A hydraulic power unit stands on a shelf at the front of a steel girder. Two brackets under the shelf hold it up.

Measured from the corner where the shelf's underside meets the girder's upright web:
- The shelf is 10 mm thick, 400 wide, and reaches 355 forward. The girder's web is 12 mm S355 plate.
- The brackets stand 115 to the left and right of the shelf's middle. The unit's M12 bolts come up from below, 160 from the middle, and need a spanner.
- A cable duct 50 mm square crosses in front of the girder, 155 to 205 forward, with its top 235 below the shelf. It must stay free.
- Load: unit 48 kg, 35 l of oil 31 kg, shelf 11 kg; together 0.9 kN, about 205 forward.
- Indoors, with some oil mist.
- Quantity: two a year.

The cable duct shapes this bracket. A full rectangle, 330 forward and 260 down, would run into the duct, whose top is only 235 below the shelf. So the front edge slants from 40 forward at the bottom to 30 deep at the tip, and passes the duct's corner with 52 mm to spare.

The load is small. Each bracket takes 0.45 kN at 205 mm, or 92 N m, and the root of 260 x 12 mm has 12 x 260² / 6 = 135 000 mm³. That gives 0.7 MPa. Strength would allow much thinner plate; I use 12 mm because the girder's webs are cut from it.

At 330 long it supports nearly the whole depth of the shelf. Both ends are blunt, 40 and 30 mm, since a sharp tip would burn away under the weld. Its face stays 39 mm from the bolts' axes, which leaves room for the spanner.

The bracket is laser-cut from S355, welded to web and shelf, and painted with the frame.

The part in FreeCAD (millimetres):

```python
"""Shelf gusset."""

import FreeCAD as App
import Part
from FreeCAD import Vector

WEB_T = 12

points = [(0, 0), (0, -260), (40, -260), (330, -30), (330, 0)]
outline = Part.makePolygon([Vector(x, y, 0) for x, y in points + points[:1]])
result = Part.Face(outline).extrude(Vector(0, 0, WEB_T))
Part.show(result)
```
